The hollow arm of a folding drone is open below, and its wires need covering. Datum: the arm's hinge axis, x outward along the arm, z above the ground, mm.

- The channel is 12 wide inside, with its lower edge at z 25.
- When the arm folds, its inner end sweeps over a fixed surface at z 24.7. Nothing may hang below the arm there.
- The wires drop out of the channel between x 3 and x 7.5. Further out, as far as x 24, they lie against one wall, from y 4.3 outward and above z 26. Beyond that they spread out, and the motor's two wires cross to the middle and go down into the leg near x 32.
- A boss at x 21 ends at z 27.4, for a 1.4 × 5 screw with a head 2.7 across and 1.15 high.
- A round leg stands on x 37. Its rim is 13.6 across outside and 11.8 inside, with its top at z 25. The motor's socket inside it is 11.4 across.
- 400,000 a year.

A flat ABS plate, 1 mm thick and 11.8 mm wide, lies inside the channel with 0.1 mm on each side. Its underside is flush with the arm at z 25, which keeps 0.3 mm over the fixed surface.

It starts at x 8, just outside the place where the wires drop out. The outer end is hollowed to a 6.5 mm radius round the leg's axis. That clears the motor's socket and the two wires that go down into the leg, yet the leg's rim still reaches 0.3 mm under the plate and supports it. One screw is therefore enough.

The screw sits in a cup that rises to the boss at z 27.4. Its seat is at z 26.4, so the 1.15 mm head stays 0.25 mm inside the surface. The cup is 5.1 mm across and leaves about 1.7 mm to the nearest wire.

Plate and cup come out of a plain two-part mould.

CAD program (CadQuery, mm):

```python
"""Arm cover."""

import cadquery as cq

WALL = 1.0
PLAY = 0.1
SMALL_CLEAR = 1.6
SMALL_SINK = 3.1
ARM_LENGTH, ARM_R, ARM_BOTTOM, ARM_TOP = 47.5, 7, 25, 33
COVER_START, COVER_SCREW, COVER_SEAT = 8, 21, 26.4
LEG_TOP_R = 6.8
MODULE = 0.3
PINION_TEETH = 12
GEAR_TEETH = 58
MOTOR_AT = -MODULE * (PINION_TEETH + GEAR_TEETH) / 2


def pin(x, d, start, end):
    """A straight pin or hole at x."""
    return cq.Workplane("XY", origin=(x, 0, start)).circle(d / 2).extrude(end - start)


def make_arm_cover():
    leg = ARM_LENGTH + MOTOR_AT
    return (
        cq.Workplane("XY", origin=(COVER_START, 0, ARM_BOTTOM))
        .box(
            leg - 3.8 - COVER_START,
            2 * (ARM_R - WALL - PLAY),
            WALL,
            centered=(False, True, False),
        )
        .cut(pin(leg, 2 * (LEG_TOP_R - 0.3), ARM_BOTTOM, ARM_BOTTOM + WALL))
        .union(pin(COVER_SCREW, SMALL_SINK + 2 * WALL, ARM_BOTTOM, COVER_SEAT + WALL))
        .cut(pin(COVER_SCREW, SMALL_SINK, ARM_BOTTOM, COVER_SEAT))
        .cut(pin(COVER_SCREW, SMALL_CLEAR, ARM_BOTTOM, ARM_TOP))
    )


result = make_arm_cover()
```
